This ring joins a hub motor's rotor, its two side covers and its tyre. z = 0 is its middle plane.

- Covers seat at z = 19 and -19. Each has a spigot of 88.36 diameter, 3 long, with a 1 mm O-ring at 17.7 from the middle in a groove of 86.8 diameter. Six M4 screws on a 94 circle, first at 30 degrees, reach 8.6 into the ring.
- A steel magnet ring, 88.09 outside, lies from z = -15.8 to 15.5. Its rear 1.5 mm is stepped down to 85.6. It must stay fixed and located up to 80 C.
- A solid rubber tyre, 130 outside and about 40 wide, with its middle at z = 3, surrounds the ring and is bonded to it.
- Loads: 600 N from the floor, 9 N m from the magnets to the tyre.
- Mass: 0.25 kg at most.
- 10,000 a year.

Steel would weigh about 0.5 kg, so I die-cast the ring in A380, at about 0.18 kg. The outside has 1 degree of draft each way from the middle, and a rib 5 wide there keys the tyre.

Only the screws need thick metal. Between them, pockets are cored from both faces down to a 3 mm web. They save some 90 g and leave walls of about 1.8 mm at the faces, thicker toward the web. Pocket walls have 2.5 degrees of draft.

The bore is turned. An 88.40 land at each end pilots a cover and squeezes its O-ring by a fifth. The magnet ring's seat is 88.00, so the ring is 0.09 tight. Over 60 K the aluminium outgrows the steel by 0.05, and 0.04 is left. The ring passes clear of the front land and stops on a shoulder at z = -14.3.

The M4 threads are 10 deep for 8.6 of screw.

The model, in FreeCAD:

```python
"""Rim."""

import math

import FreeCAD as App
import Part
from FreeCAD import Vector

RIM_R, RIM_HALF, RIM_DRAFT = 52.5, 19, 1
RIM_BORE_R, RIM_STOP_R, RIM_STOP_Z = 44, 43, -14.3  # the magnet ring's seat and its shoulder
RIM_LAND_R, RIM_LAND_Z, RIM_LEAD = 44.2, 15.8, (0.2, 0.5)  # pilots and seals the covers; the magnet ring passes clear of it
RIM_RIB_W, RIM_RIB_R = 5, 53.5  # keys the tyre
POCKET_AT, POCKET_W, POCKET_SPAN, POCKET_DRAFT, RIM_WEB = 48.3, 4.7, 44, 2.5, 3
SCREWS, SCREW_R, SCREW_START = 6, 47, 30
SCREW_D = 4
SCREW_PITCH = 0.7
RIM_THREAD_DEPTH, POCKET_FILLET = 10, 0.8

ORIGIN, X, Z = Vector(0, 0, 0), Vector(1, 0, 0), Vector(0, 0, 1)


def tan(degrees):
    return math.tan(math.radians(degrees))


def mirrored(points):
    """The lower half of a profile (r, z) from its upper half."""
    return [(r, -z) for r, z in reversed(points)]


def section(points):
    """A profile (r, z) for a revolve."""
    corners = [Vector(r, 0, z) for r, z in points]
    return Part.Face(Part.makePolygon(corners + corners[:1]))


def turned(points, angle=360):
    return section(points).revolve(ORIGIN, Z, angle)


SCREW_ANGLES = [SCREW_START + k * 360 / SCREWS for k in range(SCREWS)]


def rim_outside():
    """The rim's cast outside, from its front face to the middle plane."""
    rib_foot = RIM_RIB_W / 2 + 0.5
    return [(RIM_R, RIM_HALF), (RIM_R + (RIM_HALF - rib_foot) * tan(RIM_DRAFT), rib_foot), (RIM_RIB_R, RIM_RIB_W / 2)]


def rim_pockets(face_z=RIM_HALF):
    """The cored pockets between the screw bosses on the front side, open at face_z."""
    width = POCKET_W + 2 * (face_z - RIM_HALF) * tan(POCKET_DRAFT)
    floor_z = RIM_WEB / 2
    depth = face_z - floor_z
    top = width / 2
    bottom = top - depth * tan(POCKET_DRAFT)

    middle = turned([
        (POCKET_AT - bottom, floor_z),
        (POCKET_AT + bottom, floor_z),
        (POCKET_AT + top, face_z),
        (POCKET_AT - top, face_z),
    ], POCKET_SPAN).rotated(ORIGIN, Z, -POCKET_SPAN / 2)

    # a half cone rounds each end of the slot
    centre = Vector(POCKET_AT, 0, floor_z)
    end = Part.makeCone(bottom, top, depth, centre, Z, 180)
    ends = [
        end.rotated(ORIGIN, Z, POCKET_SPAN / 2),
        end.rotated(centre, Z, 180).rotated(ORIGIN, Z, -POCKET_SPAN / 2),
    ]
    pocket = middle.multiFuse(ends).removeSplitter()
    floor_edges = [e for e in pocket.Edges if e.BoundBox.ZMax < floor_z + 0.01]
    pocket = pocket.makeFillet(POCKET_FILLET, floor_edges)
    return [pocket.rotated(ORIGIN, Z, a + 180 / SCREWS) for a in SCREW_ANGLES]


def rim_bore():
    """From the front face to the rear: a cover's land, the magnet ring's seat and its shoulder, the other cover's land."""
    lead_r, lead_l = RIM_LEAD
    land = [(RIM_LAND_R + lead_r, RIM_HALF), (RIM_LAND_R, RIM_HALF - lead_l), (RIM_LAND_R, RIM_LAND_Z)]
    return [*land, (RIM_BORE_R, RIM_LAND_Z - lead_l), (RIM_BORE_R, RIM_STOP_Z), (RIM_STOP_R, RIM_STOP_Z), (RIM_STOP_R, -RIM_LAND_Z), *mirrored(land)]


def make_rim():
    ring = turned(rim_outside() + mirrored(rim_outside()) + rim_bore()[::-1])
    front, holes = rim_pockets(), []
    for a in SCREW_ANGLES:
        x = SCREW_R * math.cos(math.radians(a))
        y = SCREW_R * math.sin(math.radians(a))
        front.append(Part.makeCylinder(SCREW_D / 2, RIM_THREAD_DEPTH, Vector(x, y, RIM_HALF - RIM_THREAD_DEPTH)))
        holes.append(Part.makeCylinder((SCREW_D - SCREW_PITCH) / 2, 2 * RIM_HALF, Vector(x, y, -RIM_HALF)))
    rear = [s.rotated(ORIGIN, X, 180) for s in front]

    rim = ring
    for tools in (front, rear, holes):
        rim = rim.cut(tools)
    return rim.removeSplitter()


result = make_rim()
Part.show(result)
```
